A steel pin, 2 mm thick, sticks 18 mm out of the end of a toy robot's drive shaft. Straight knurls run along it from 2.5 to 17.5 mm off the shaft's end face. A foam leg must turn with it, but foam can't grip bare steel that thin. The part wanted here goes between them.

- It covers the pin and stays at least 1 mm clear of the shaft's end face.
- The leg is 7.5 mm thick, has a 1.4 mm hole that stretches, and sits with its middle 11.5 mm from that face.
- It carries 0.042 N m from pin to leg, without glue.
- A child pushes the leg on from the free end, by hand.
- The pin's end must not be able to prick anyone.
- The factory fits it with a simple jig; it stays on for the toy's life.
- Yearly need: 200,000.

Silicone of 70 Shore A can be stretched over the pin and keep squeezing it. The bore is 1.5 mm, so the 2 mm pin stretches it by a third. At an estimated 0.65 MPa and a friction of 0.6, the 16.7 mm of contact holds 0.65 x 0.6 x π x 2 x 16.7 x 1 mm = 41 N mm. The leg's own squeeze brings that to about 0.05 N m, above the 0.042 asked. The pin's knurls add to it.

The outside is 3.3 mm and swells to about 3.56 mm on the pin, which stretches the leg's hole tight.

The bore is blind. Its depth leaves 1.3 mm of pin bare beside the shaft, and 1.3 mm of silicone covers the pin's end. That end is rounded almost to a ball, to lead the leg on. The bore's mouth has a 0.3 mm chamfer for the pin.

It's pressed in a shut mould over a core pin and parted at the open end.

The model, in CadQuery:

```python
"""Sleeve. Its open end is at z = 0, 1.3 mm off the shaft's end face, and z runs to the free end."""

import cadquery as cq

LEAD_IN = 0.3  # chamfer at the bore's mouth
SLEEVE_D, SLEEVE_L, SLEEVE_TIP = 3.3, 18, 1.3
SLEEVE_BORE = 1.5  # silicone of 70 Shore A, stretched a third over the pin to carry the leg's torque

sleeve = (
    cq.Workplane("XZ")
    .moveTo(SLEEVE_BORE / 2 + LEAD_IN, 0)
    .lineTo(SLEEVE_D / 2 - 0.3, 0)
    .tangentArcPoint((SLEEVE_D / 2, 0.3), relative=False)
    .lineTo(SLEEVE_D / 2, SLEEVE_L - (SLEEVE_D / 2 - 0.1))
    .tangentArcPoint((0.1, SLEEVE_L), relative=False)
    .lineTo(0, SLEEVE_L)
    .lineTo(0, SLEEVE_L - SLEEVE_TIP)
    .lineTo(SLEEVE_BORE / 2, SLEEVE_L - SLEEVE_TIP)
    .lineTo(SLEEVE_BORE / 2, LEAD_IN)
    .close()
    .revolve(360, (0, 0), (0, 1))
)

result = sleeve
```
